Under the deck of a machine tending cabinet, two gutters empty into a drip pan that slides out for cleaning. One runner on each side carries a gutter and guides the pan. We build 200 runners a year.

Datum: x from the pan's middle, z from the gutter's mouth, y along the pan's slide from the middle.

1. The gutter's underside starts at x 256, z 0, and rises outward at 3°. It covers y ±270.
2. The pan is 532 mm wide and 16 mm deep. It needs 2 mm of play at each side and 2 mm between its rim and z 0.
3. The cabinet's side walls, 1.5 mm steel, have inner faces at y ±295.5. The pan leaves through an opening in one of them that ends at x 305 on one side of the pan and at 297 on the other; both runners are alike.
4. The whole drainage is tilted 1.5° along y.
5. Gutter and half the full pan weigh 60 N together. Coolant drips on it.

One folded strip can do both jobs, so I bend a Z from 2 mm DC01, laser-cut, and powder-coat it with the welded frame.

The top flange slopes at 3° and lies flat under the gutter. The web drops at x 268, 2 mm outside the pan. A 16 mm ledge at z -18 carries the pan and leaves its rim 2 mm below the gutter's mouth.

Web and ledge stop at y ±270. Only two ears run on to the walls, from x 306 to 328, so they pass 1 mm outside the opening on one side and 9 mm on the other, and the pan slides out between them. Their length allows for the 1.5° tilt.

The ears are the weakest section. Each takes 30 N over 25.5 mm, 765 N mm; 22 x 2² / 6 = 14.7 mm³ gives 52 MPa. The pan hangs inboard of them, which adds at most 60 MPa in twist. DC01 bears both.

The part in CadQuery (millimetres):

```python
"""Pan runner. Carries a gutter and one side of the pan; its two ears reach the cabinet's side walls.

Drawn with y up and z along the pan's slide: the brief's z is y here, and its y is z. The origin is the brief's.
"""

from math import cos, radians, sin, tan
import cadquery as cq

HALF_W = 297
SHEET = 1.5
INSIDE_Y = HALF_W - SHEET
GUTTER_MOUTH = 256
GUTTER_HALF = 270
GUTTER_FALL = 3
PAN_HALF = 266
PAN_H = 16
PAN_PLAY = 2
PAN_FALL = 1.5
RUNNER_T, RUNNER_LEDGE, RUNNER_EAR = 2, 16, (306, 328)


def block(x0, x1, y0, y1, z0, z1):
    return (
        cq.Workplane("XY")
        .box(abs(x1 - x0), abs(y1 - y0), abs(z1 - z0))
        .translate(((x0 + x1) / 2, (y0 + y1) / 2, (z0 + z1) / 2))
    )


def under_gutter(x):
    return x, (x - GUTTER_MOUTH) * tan(radians(GUTTER_FALL))


RUNNER_X = PAN_HALF + PAN_PLAY
PAN_DROP = PAN_H + PAN_PLAY
RUNNER_HALF = INSIDE_Y / cos(radians(PAN_FALL))

# The two bends, each with its outside and inside corner
ear_tip = under_gutter(RUNNER_EAR[1])
top_outside = under_gutter(RUNNER_X)
top_inside = (RUNNER_X + RUNNER_T, under_gutter(RUNNER_X + RUNNER_T)[1] - RUNNER_T / cos(radians(GUTTER_FALL)))
ledge_inside = (RUNNER_X, -PAN_DROP)
ledge_outside = (RUNNER_X + RUNNER_T, -PAN_DROP - RUNNER_T)

runner = (
    cq.Workplane("XY")
    .polyline([
        ear_tip,
        top_outside,
        ledge_inside,
        (RUNNER_X - RUNNER_LEDGE, -PAN_DROP),
        (RUNNER_X - RUNNER_LEDGE, -PAN_DROP - RUNNER_T),
        ledge_outside,
        top_inside,
        (ear_tip[0] + RUNNER_T * sin(radians(GUTTER_FALL)), ear_tip[1] - RUNNER_T * cos(radians(GUTTER_FALL))),
    ])
    .close()
    .extrude(RUNNER_HALF, both=True)
)

for corner, radius in (
    (top_inside, RUNNER_T),
    (ledge_inside, RUNNER_T),
    (top_outside, 2 * RUNNER_T),
    (ledge_outside, 2 * RUNNER_T),
):
    runner = runner.edges("|Z").edges(cq.selectors.NearestToPointSelector((*corner, 0))).fillet(radius)

for side in (-1, 1):
    runner = runner.cut(block(0, RUNNER_EAR[0], -2 * PAN_DROP, PAN_DROP, side * GUTTER_HALF, side * HALF_W))

result = runner
```
